A pool robot charges through a socket on its deck. This part must keep water out of that socket at 3 m depth, and wet fingers must be able to open it.

Take the top of the socket's flange as z = 0. From there the socket has an outside thread M20 x 1.5 up to z 6, then a plain rim, 17.8 outside and 13 inside, that ends at z 9.5. A bought flat silicone washer, 18.5 x 10 x 4, seals on that rim and should be squeezed by about a fifth. A 1.2 mm cord keeps the part on the robot; its eye must be able to turn while the part is screwed.

It sits in sun and chlorinated or salt water. Our moulds have no unscrewing cores. We need 40,000 a year.

The thread decides how this is made. Without an unscrewing core, the cap is moulded in ASA with a plain 18.5 hole and tapped M20 x 1.5 afterwards.

The tap goes 10.2 deep. Its lead takes 2.5 pitches, or 3.75 mm, which leaves 6.45 of full thread for the socket's 6. The cap therefore seats on its washer before the socket meets the lead.

The hollow ends at z 12.6. The 4 mm washer fills it down to 8.6, and the socket's rim at 9.5 squeezes it by 0.9, or 22 %. The untapped top of the hole is 18.5 wide and holds the washer when the cap is off.

Outside, the cap is 15 high and about 27 across its twelve ribs for wet fingers. A knob on top, 3 high, carries the cord's eye, which can turn on it. A plain knob that narrows from 7.2 to 6.8 toward its end would miss the brief: an eye loose enough to turn can slip off it, and the cap can be lost. The top 1 mm of the knob is therefore a head 10 across. Under it is a neck 7 across and 2 high for the 1.2 cord, whose eye is closed round it to no more than 8 inside. The head keeps the neck from drawing upward, so two slides form all that lies above the ribs. The knob is cored from below so that it doesn't sink.

The model, in FreeCAD:

```python
"""Charging cap."""

import FreeCAD as App
import Part
from FreeCAD import Vector
from math import cos, radians, sin, tan

Z = Vector(0, 0, 1)
CAP_D = 26
CAP_H = 15
CAP_THREAD, CAP_PITCH, CAP_TAPPED = 20, 1.5, 10.2  # M20 x 1.5, tapped in place of an unscrewing core


def oblong(u0, u1, v0, v1, r, z=0):
    """A closed wire round a rectangle with rounded corners, at height z."""
    centres = [(u0 + r, v0 + r, 180), (u1 - r, v0 + r, 270), (u1 - r, v1 - r, 0), (u0 + r, v1 - r, 90)]
    turns = []
    for u, v, start in centres:
        angles = [radians(start + step) for step in (0, 45, 90)]
        turns.append([Vector(u + r * cos(a), v + r * sin(a), z) for a in angles])
    edges = []
    for turn, following in zip(turns, turns[1:] + turns[:1]):
        edges.append(Part.Arc(*turn).toShape())
        edges.append(Part.LineSegment(turn[-1], following[0]).toShape())
    return Part.Wire(edges)


def turned(profile):
    """A profile (r, z) revolved about the upright axis."""
    points = [Vector(r, 0, z) for r, z in profile]
    return Part.Face(Part.makePolygon(points + points[:1])).revolve(Vector(0, 0, 0), Z, 360)


def rounded(shape, r, z, radius):
    """Fillets the circular edge of radius r at height z."""
    edges = [e for e in shape.Edges if isinstance(e.Curve, Part.Circle)
             and abs(e.Curve.Radius - r) < 1e-4 and abs(e.Curve.Center.z - z) < 1e-4]
    return shape.makeFillet(radius, edges)


def spun(shape, count, start=0):
    return [shape.rotated(Vector(0, 0, 0), Z, start + 360 * k / count) for k in range(count)]


def cap_moulding():
    """The knob's head keeps the cord's eye on its neck; two slides form all above the ribs."""
    core = (CAP_THREAD - CAP_PITCH) / 2
    cap = turned([
        (core + 0.07, 0), (CAP_D / 2 - 0.4, 0), (CAP_D / 2 - 0.6, CAP_H),
        (3.5, CAP_H), (3.5, CAP_H + 2), (5, CAP_H + 2), (5, CAP_H + 3),
        (0, CAP_H + 3), (0, CAP_H + 1), (1.6, CAP_H + 1),
        (1.7, CAP_H - 2.4), (core - 0.07, CAP_H - 2.4),
    ])
    cap = rounded(cap, CAP_D / 2 - 0.6, CAP_H, 1.2)
    cap = rounded(cap, 5, CAP_H + 3, 0.5)

    length = CAP_H - 1.2
    inset = length * tan(radians(1))
    u0, u1, v = CAP_D / 2 - 1.6, CAP_D / 2 + 0.7, 1.1
    rib = Part.makeLoft([
        oblong(u0, u1, -v, v, 0.6),
        oblong(u0 + inset, u1 - inset, -v + inset, v - inset, 0.6 - inset, length),
    ], True, True)
    return cap.fuse(spun(rib, 12)).removeSplitter()


cap = cap_moulding()
cap = cap.cut(Part.makeCylinder(CAP_THREAD / 2, CAP_TAPPED))

result = cap.removeSplitter()
Part.show(result)
```
